A rubber boot on a car's ball joint has a thick bead that sits in a groove of the steel housing. Something must keep that bead pressed in for the life of the car, through salt water and constant flexing of the boot.

With the lower edge of its seat on the bead as datum, you have a round rubber seat 27.4 mm across and 2.8 mm high. Below it the rubber stands out to 29.2 mm, above it to 28.3 mm. The boot's fold overhangs the seat at 32.4 mm, and your piece must get past it. It is fitted by hand tool on a busy bench, with nothing to adjust afterwards. Plan for 100,000 a year.

A coil of spring steel wire holds by its own tension, so there is no screw or ear to set, and it follows the rubber as that settles. It has two turns of 0.9 mm wire with a 0.05 mm gap, 2.8 mm high in all, which fills the seat.

Fitted, it measures 27.2 mm inside, so the wire sinks 0.1 mm into the bead all round. Outside it is 29.0 mm, just within the lower edge of the rubber, which keeps it from slipping down.

The ends are left open and plain, so that a tool can spread the coil over the fold and let it close. It is coiled smaller than it sits, to give the tension. Zinc plating resists the salt, and baking afterwards guards the hard wire against hydrogen cracks.

The model, in FreeCAD:

```python
"""Large ring."""

import math

import FreeCAD as App
import Part
from FreeCAD import Vector

BIG_BEAD_D = 27.4
BIG_WIRE = 0.9
TURNS, COIL_GAP, BITE = 2, 0.05, 0.1  # the wire sinks this far into the bead


def coil_r(bead_d, wire):
    return (bead_d + wire) / 2 - BITE


bead_d = BIG_BEAD_D
wire = BIG_WIRE
pitch = wire + COIL_GAP
radius = coil_r(bead_d, wire)

path = Part.makeHelix(pitch, TURNS * pitch, radius)
path.translate(Vector(0, 0, wire / 2))

# the wire's section stands square to the start of the helix
section = Part.makeCircle(
    wire / 2,
    Vector(radius, 0, wire / 2),
    Vector(0, 2 * math.pi * radius, pitch),
)
ring = Part.Wire(path.Edges).makePipeShell([Part.Wire([section])], True, True)

result = ring
Part.show(result)
```
